Design the free-running wheel of an underwater floor cleaner. The jet pushes the robot; the wheel only carries and guides it.

Datum: the collar on the axle, measured outward.

- Axle: 8 mm stainless, projecting 33 mm. A 16 mm washer on its end keeps the wheel on.
- The axle runs 56.5 mm above the pool floor.
- The wheel may reach 43.7 mm out from the collar; the robot is 350 mm wide.
- A snap-on cap hides the screw: a 34 mm disc with three hooks, 3.6 mm wide, at 15 mm radius and 120 degrees apart. They catch under a 2.5 mm floor whose top lies 8.3 mm below the disc.
- Load: 41 N on land, far less in water; 42 rpm.
- Wet tiles, chlorine, sunlight, no grease.
- It must flood and drain freely. 120,000 a year.

The axle's height fixes the diameter at 113 mm. A solid wheel of that size couldn't be moulded soundly, so this one is an ASA cup, open toward the robot. It floods and drains through its open side.

Six ribs, 1.3 mm at their free edge, tie rim to hub. The rim is about 4 mm thick at its crown. Thirty-six grooves, 1.7 mm deep, give grip and leave 2.4 mm there. The mould parts at the crown, so each groove widens from there both ways to release.

The hub runs straight on the steel with water as lubricant. Its bore is about 32 mm long and tapers from 8.2 to 8.8 mm so that the core pulls out; some wobble is harmless at 42 rpm. Average pressure is only 41 / (8 × 32) = 0.16 MPa.

The hub's 2.5 mm floor takes the washer and has three windows for the cap's hooks. A crescent is sunk into the outer face.

The part in build123d (millimetres):

```python
"""Wheel. z runs outward along the axle; z = 0 lies 22.7 mm out from the collar."""

import math
from build123d import *

DRAFT = 1
RIB_DRAFT = 0.6
ROOT_R = 0.7
BOSS_D = 6.6
LUG = 2.5
AXLE_Z = 56.5
GROOVES = 36
GROOVE_DEEP = 1.7
TREAD = [(0, 21, 0), (54.4, 18.4, 13), (56.8, -4, 60), (55.4, -20, 0)]
CRESCENT_R, CRESCENT_TIP, CRESCENT_DEEP = (20.5, 42), (29.5, 29), 3
CAP_D = 34
CAP_Z = 18.3
HUB_R = 15
HUB_Z = 10
HOOK_W = 3.6
AXLE_D = 8


def tan(angle):
    return math.tan(math.radians(angle))


def outline(points, inset=0.0, radius=0.0):
    """A closed outline through corners (x, y) or (x, y, radius), listed anticlockwise and moved inward by inset."""
    bends = []
    for before, here, after in zip(points[-1:] + points[:-1], points, points[1:] + points[:1]):
        at = Vector(*here[:2])
        come, go = (at - Vector(*before[:2])).normalized(), (Vector(*after[:2]) - at).normalized()
        turn = math.atan2(come.cross(go).Z, come.dot(go))
        left = Vector(-come.Y - go.Y, come.X + go.X).normalized()
        at += left * (inset / math.cos(turn / 2))
        r = here[2] if len(here) > 2 else radius
        r = r and max(r - math.copysign(1, turn) * inset, 0.3)
        reach, rise = r * abs(math.tan(turn / 2)), math.copysign(r / math.cos(turn / 2) - r, turn)
        bends.append((at - come * reach, at + left * rise, at + go * reach, r))
    edges = []
    for (start, middle, end, r), following in zip(bends, bends[1:] + bends[:1]):
        if r:
            edges.append(Edge.make_three_point_arc(start, middle, end))
        edges.append(Edge.make_line(end, following[0]))
    return Wire(edges)


def oblong(length, width, x=0.0, y=0.0):
    return [(x + i * length / 2, y + j * width / 2) for i, j in ((-1, -1), (1, -1), (1, 1), (-1, 1))]


def block(points, z0, z1, draft=DRAFT, inset=0.0, radius=0.0, plane=Plane.XY):
    """The outline at z0, drawn up or down to z1; it narrows on the way by the draft."""
    ends = ((z0, inset), (z1, inset + abs(z1 - z0) * tan(draft)))
    return Solid.make_loft([plane.offset(z) * outline(points, k, radius) for z, k in ends], ruled=True)


def rod(start, end, d, draft=0.0):
    """A cylinder, or a cone that has the diameter d at its start and narrows by the draft."""
    way = Vector(end) - Vector(start)
    foot = Plane(start, z_dir=way)
    return Solid.make_cone(d / 2, d / 2 - way.length * tan(draft), way.length, foot) if draft else Solid.make_cylinder(d / 2, way.length, foot)


def peg(x, y, z0, z1, d, draft=RIB_DRAFT):
    return rod((x, y, z0), (x, y, z1), d, draft)


def boss(x, y, end, root, d=BOSS_D):
    """A boss of the diameter d at its free end."""
    return peg(x, y, end, root, d, -RIB_DRAFT)


def spun(points, inset=0.0, angle=360):
    """An outline in r and z, turned about z."""
    return Solid.revolve(Face(Plane.XZ * outline(points, inset)), angle, Axis.Z)


def folds(part):
    """Each edge between two faces, with its middle, their normals (the one that looks lower first) and the angle between these, which is negative in an inside corner."""
    faces = {}
    for face in part.faces():
        for edge in face.edges():
            faces.setdefault(edge, []).append(face)
    for edge, pair in faces.items():
        if len(pair) == 2:
            first, second = normals = [face.normal_at(edge @ 0.5) for face in pair]
            yield edge, edge @ 0.5, sorted(normals, key=lambda normal: normal.Z), math.copysign(first.get_angle(second), first.cross(second).dot(edge % 0.5))


def nooks(part, test=lambda at, low, high: True, room=False):
    """The inside corners of a part that pass such a test; of a room, the edges that leave inside corners where it is cut out."""
    return ShapeList(edge for edge, middle, normals, angle in folds(part) if (angle if room else -angle) > 35 and test(middle, *normals))


def coved(room, r, test=lambda at, low, high: True):
    """A room whose edges are rounded, so that it leaves round inside corners."""
    return room.fillet(r, nooks(room, test, room=True))


def ground(at, low, high):
    """The test for the edges round a room's bottom."""
    return low.Z < -0.9


def ring_of(shape, count, start=0):
    return [shape.rotate(Axis.Z, start + 360 * k / count) for k in range(count)]


def crescent(grow=0.0):
    """The recess in a wheel's face: a ring groove, less a tongue round the hub."""
    (inner, outer), (tip_x, tip_y), floor = CRESCENT_R, CRESCENT_TIP, TREAD[0][1] - 1.6 - CRESCENT_DEEP - grow
    groove = peg(0, 0, floor, floor + 9, 2 * (outer - CRESCENT_DEEP + grow / 2), -45)
    lean = math.atan2(tip_x - inner, tip_y)
    apex = -(inner + 2) / math.sin(lean)
    tongue = [(0, apex, inner + 2), (math.tan(lean) * (70 - apex), 70, 0), (-math.tan(lean) * (70 - apex), 70, 0)]
    return groove - block(tongue, floor - 0.5, floor + 10, 32, grow / 2)


back, hub_floor = TREAD[-1][1], HUB_Z - LUG
section = [(0, back, 0), *TREAD[::-1]]
sleeve = boss(0, 0, back - 2, HUB_Z - 1, AXLE_D + 5)
with BuildPart() as room:
    add(spun([(0, back - 1, 0), (52.7, back - 1, 0), (52.1, 15.4, 11), (0, 18, 0)]))
    add(crescent(2.6), mode=Mode.SUBTRACT)
    add([boss(0, 0, hub_floor, 20, 2 * HUB_R + 4.6), sleeve], mode=Mode.SUBTRACT)
    add(ring_of(block(oblong(50, 1.3, 30), back + 3, 20, -RIB_DRAFT), 6), mode=Mode.SUBTRACT)
    fillet(nooks(room.part, lambda at, low, high: at.Z > back + 4, room=True), ROOT_R)
    add(peg(0, 0, 15.8, 20, CAP_D + 4.6, -10), mode=Mode.SUBTRACT)
with BuildPart() as wheel:
    add(spun(section))
    add(room.part, mode=Mode.SUBTRACT)
    add(sleeve)
    add(crescent(), mode=Mode.SUBTRACT)
    crown_r, crown_z, cutter = AXLE_Z, TREAD[2][1], 4.2
    groove = spun([(0, -21, 0), (cutter + 0.4, -21, 0), (cutter, crown_z, 0), (cutter + 0.5, 14, 0), (0, 14, 0)])
    add(ring_of(groove.translate((crown_r + cutter - GROOVE_DEEP, 0, 0)), GROOVES, 180 / GROOVES), mode=Mode.SUBTRACT)
    add([peg(0, 0, CAP_Z, 22, CAP_D + 0.5, -DRAFT), coved(peg(0, 0, HUB_Z, 21, 2 * HUB_R, -RIB_DRAFT), ROOT_R, ground)], mode=Mode.SUBTRACT)
    windows = block(oblong(3.4, HOOK_W + 1, HUB_R - 1.95), HUB_Z + 1, hub_floor - 0.5, 0)
    add(ring_of(windows, 3, 90), mode=Mode.SUBTRACT)
    add(peg(0, 0, HUB_Z + 1, back - 3, AXLE_D + 0.15, -0.55), mode=Mode.SUBTRACT)
    add(peg(0, 0, back - 2, back - 1, AXLE_D + 2, 45), mode=Mode.SUBTRACT)  # lead-in

result = wheel.part
```
